On the side of a robot's turret, nine cables come out of a hole in a painted iron wall and turn at once into a sleeve that runs forward. They need a cover there, against knocks and swarf.

Take the origin on the wall, midway between four M5 threads at (±45, ±35); x forward, z outward.
- The hole is 72 x 56, with round ends, centred at x = -11.
- The sleeve is Ø54 and leaves along +x, with its middle 28 mm from the wall. It begins inside the cover.
- A clip holds the sleeve from x = 60 onward, and lifts its middle to 29.5 mm from the wall, so the cover carries no pull.

The sleeve must go in without being threaded through, since the harness is laid before the cover goes on. Expect oil mist and the odd boot. 300 a year, one per robot.

A cover that drops over a harness already in place must be open toward the wall, and so must its outlet. That makes a plain box with an arch in its front wall, which draws from a two-part mould without slides. One core forms both the inside and the arch, so the tool is simple enough for 300 a year.

PA6-GF30 resists oil and gives less under a boot than unfilled nylon would. Walls are 3.5 mm, with 1° of draft.

The box is 108 x 88 mm and 62 mm deep. Its front ends at x = 54, short of the clip. The arch is about 56 mm wide and high, which leaves the Ø54 sleeve roughly 1 mm at either side. Over the top the clip's lift uses that up, and the arch may press the flexible sleeve in by up to 0.5 mm, which does no harm.

Toward the wall the arch's sides run on straight, since the cover has to drop past the sleeve's full width. Alone, it would leave a corner open on either side of the sleeve, about 13 mm from the sleeve to its tip, and swarf would get in there. Two triangular strips of closed-cell NBR foam therefore fill these corners, 22 mm on both short sides and 12 mm long. They are stuck to the wall on either side of the sleeve before the cover goes on, with their upright sides 28 mm from the sleeve's middle. The sleeve presses them in by 2 to 3 mm. Gaps of about 3 mm at most are left, which fine swarf can still pass.

Four M5 screws pass through the corners. Their heads lie at the bottom of deep wells, on 4 mm of plastic, so short 16 mm screws serve and nothing stands proud. A post round each well ties it to the corner walls.

The part in CadQuery (millimetres):

```python
"""Harness duct. Covers the harness where it leaves the turret's wall and turns forward into its sleeve."""

import math
import cadquery as cq

DRAFT = 2  # degrees

DUCT = (108, 88, 62)  # the cover: long, high, deep
CLEAR, GRIP = 5.5, 4  # its M5 screws: the hole for them, and what they clamp
DUCT_WALL = 3.5
DUCT_EDGE = 9
DUCT_WELL, DUCT_POST = (9, 10.4), 7.5  # for a screw's head, at its floor and mouth; the radius of the post round it
SLEEVE_D = 54


def corners(long, wide):
    return [(i * long / 2, j * wide / 2) for i, j in ((1, 1), (-1, 1), (-1, -1), (1, -1))]


def drafted(long, wide, corner, start, end, draft=DRAFT):
    """A block that narrows by the draft from start to end."""
    less = abs(end - start) * math.tan(math.radians(draft))
    ends = [
        cq.Sketch().rect(long - 2 * k, wide - 2 * k).vertices().fillet(corner).moved(cq.Location(cq.Vector(0, 0, z)))
        for k, z in ((0, start), (less, end))
    ]
    return cq.Workplane("XY").placeSketch(*ends).loft(ruled=True)


def placed(body, spots):
    """A copy of the body at each spot."""
    return cq.Workplane("XY").pushPoints(spots).eachpoint(lambda loc: body.val().moved(loc), True)


DUCT_SPOTS = corners(DUCT[0] - 2 * DUCT_EDGE, DUCT[1] - 2 * DUCT_EDGE)

DUCT_OUTLET = SLEEVE_D / 2 + 1  # height of the sleeve's middle over the wall, where it begins


def duct_outside():
    well = (
        cq.Workplane("XZ")
        .polyline([
            (0, -1), (CLEAR / 2, -1), (CLEAR / 2, GRIP),
            (DUCT_WELL[0] / 2, GRIP), (DUCT_WELL[1] / 2, DUCT[2] + 1), (0, DUCT[2] + 1),
        ])
        .close()
        .revolve(360, (0, 0, 0), (0, 1, 0))
    )
    return (
        drafted(*DUCT[:2], 6, 0, DUCT[2], draft=DRAFT / 2)
        .faces(">Z").edges().fillet(1.5)
        .cut(placed(well, DUCT_SPOTS))
    )


def duct_room():
    """Its inside, and the arch for the sleeve."""
    # two foam strips on the wall fill the arch's corners beside the sleeve, and are not drawn
    lean = (DUCT_OUTLET + 1) * math.tan(math.radians(DRAFT))
    arch = (
        cq.Workplane("YZ")
        .polyline([
            (-DUCT_OUTLET - lean, -1), (DUCT_OUTLET + lean, -1),
            (DUCT_OUTLET - lean, 2 * DUCT_OUTLET), (lean - DUCT_OUTLET, 2 * DUCT_OUTLET),
        ])
        .close()
        .extrude(DUCT[0] / 2 + 1)
        .edges("|X and >Z").fillet(DUCT_OUTLET - 1.5)
    )
    size = 2 * (DUCT_EDGE + DUCT_POST)
    post = drafted(size, size, DUCT_POST, DUCT[2], -2, draft=DRAFT / 3)
    return (
        drafted(DUCT[0] - 2 * DUCT_WALL, DUCT[1] - 2 * DUCT_WALL, 3, -1, DUCT[2] - DUCT_WALL, draft=DRAFT / 2)
        .union(arch)
        .cut(placed(post, corners(*DUCT[:2])))
    )


result = duct_outside().cut(duct_room())
```
